- Long hollow shaft that drives a robot's wrist bend from a motor at the elbow. Positions are from the wrist centre, backward.
- Front: a pinion with a 28 mm bore, ending at 80 mm, held by its own bearing at 36 to 48 mm. It must allow for growth in length.
- Rear: a gear with a 30 mm bore at 829 to 854 mm, then a bearing of 30 mm bore to 863 mm. A 32 mm lip seal runs just ahead of the gear.
- It passes through a 38 mm bore in a gear that turns separately.
- Inside runs a 12 mm shaft at up to 4,700 rpm, which needs steadying by two bearings, 12 × 21 × 5 mm.
- Tube: 3,400 rpm, 8.4 N m at peak.
- 800 a year.

Whirl decides this part, not torque. The 12 mm shaft alone, over some 0.83 m, would whirl near 2,100 rpm, less than half its speed. So the tube has to steady it and be stiff itself. At 35 mm outside and 19 mm inside, tube and shaft together whirl at (π / 0.816)² × √(13,860 / 6.2) = 700 rad/s, or 6,700 rpm. The 38 mm bore leaves 1.5 mm round it.

I use drawn C45 tube, turned at both ends. The steady bearings sit 205 mm in from each end. The way to them is drilled 21.5 mm, so they are pressed only over the last 10 mm.

Low keys suit the thin ends: the front keyseat is 1.9 mm deep and leaves 1.3 mm of wall. The front shoulder stands 1 mm clear of the pinion for growth. The 32 mm seal track is hardened and ground. The seal goes on from the rear, over the keyseat and up a 1 mm step, which is the gear's shoulder. Left square, that step can cut the lip, and a full lead-in would leave the gear no shoulder. So I break its edge by only 0.2 mm, and have the seal fitted over a tapered sleeve, 30.1 mm inside and 32 mm outside, pushed up to the step. The sleeve's play can set it 0.05 mm below the track on one side, which the broken edge takes up. It comes off before the key goes in.

The part in CadQuery (millimetres):

```python
"""Bend tube."""

import math
import cadquery as cq

FOREARM = 1025
KEY = {28: (5, 3, 1.9), 30: (5, 3, 1.9)}  # DIN 6885, its low form on the tube: shaft: width, height, depth in it
LEAD_IN = 0.5
PRESS = 0.01

TUBE_ENDS, TUBE_STEPS = (50, FOREARM - 158), (81, FOREARM - 196)  # from the wrist centre; the front end floats by 1 mm in its pinion
SEAL_TRACK = (TUBE_STEPS[1] - 20, TUBE_STEPS[1])
EDGE_BREAK = 0.2  # on the gear's shoulder, to spare the seal's lip, which goes on over a tapered sleeve
BEND_TUBE = [
    (11, TUBE_ENDS[0]),
    (13.98 - LEAD_IN, TUBE_ENDS[0]),
    (13.98, TUBE_ENDS[0] + LEAD_IN),
    (13.98, TUBE_STEPS[0]),
    (17.5 - LEAD_IN, TUBE_STEPS[0]),
    (17.5, TUBE_STEPS[0] + LEAD_IN),
    (17.5, SEAL_TRACK[0] - LEAD_IN),
    (17.5 - LEAD_IN, SEAL_TRACK[0]),
    (16, SEAL_TRACK[0]),
    (16, SEAL_TRACK[1] - EDGE_BREAK),
    (16 - EDGE_BREAK, SEAL_TRACK[1]),
    (15 + PRESS / 2, TUBE_STEPS[1]),
    (15 + PRESS / 2, TUBE_ENDS[1] - LEAD_IN),
    (15 + PRESS / 2 - LEAD_IN, TUBE_ENDS[1]),
    (11, TUBE_ENDS[1]),
    (9.5, TUBE_ENDS[1] - 1.5),
    (9.5, TUBE_ENDS[0] + 1.5),
]
STEADY_DEPTH = 205


def turned(profile):
    """A profile (r, z) revolved about the Z axis."""
    return cq.Workplane("XZ").polyline(profile).close().revolve(360, (0, 0, 0), (0, 1, 0))


def keyseat(shaft, middle, length):
    width, _, depth = KEY[shaft]
    return (
        cq.Workplane("YZ", origin=(shaft / 2 - depth, 0, middle))
        .slot2D(length, width, 90)
        .extrude(depth)
    )


def bearing_bore(end, inward):
    """The way in and the reamed bearing seat behind it, from the tube's end inward (1 or -1 along Z)."""
    way_in, seat = 21.5 / 2, (21 - PRESS) / 2
    drill = round(2 * seat - 0.2, 1) / 2
    way_in_depth, drill_depth = STEADY_DEPTH - 10, STEADY_DEPTH + 0.2
    slope = math.tan(math.radians(70))  # of the drill's point
    profile = [
        (0, 0),
        (way_in, 0),
        (way_in, way_in_depth),
        (seat, way_in_depth + (way_in - seat) / slope),
        (seat, STEADY_DEPTH),
        (drill, STEADY_DEPTH),
        (drill, drill_depth),
        (0, drill_depth + drill / slope),
    ]
    return turned([(r, end + inward * depth) for r, depth in profile])


result = (
    turned(BEND_TUBE)
    .cut(keyseat(28, 65, 20))
    .cut(keyseat(30, TUBE_STEPS[1] + 13, 20))
    .cut(bearing_bore(TUBE_ENDS[0], 1))
    .cut(bearing_bore(TUBE_ENDS[1], -1))
)
```
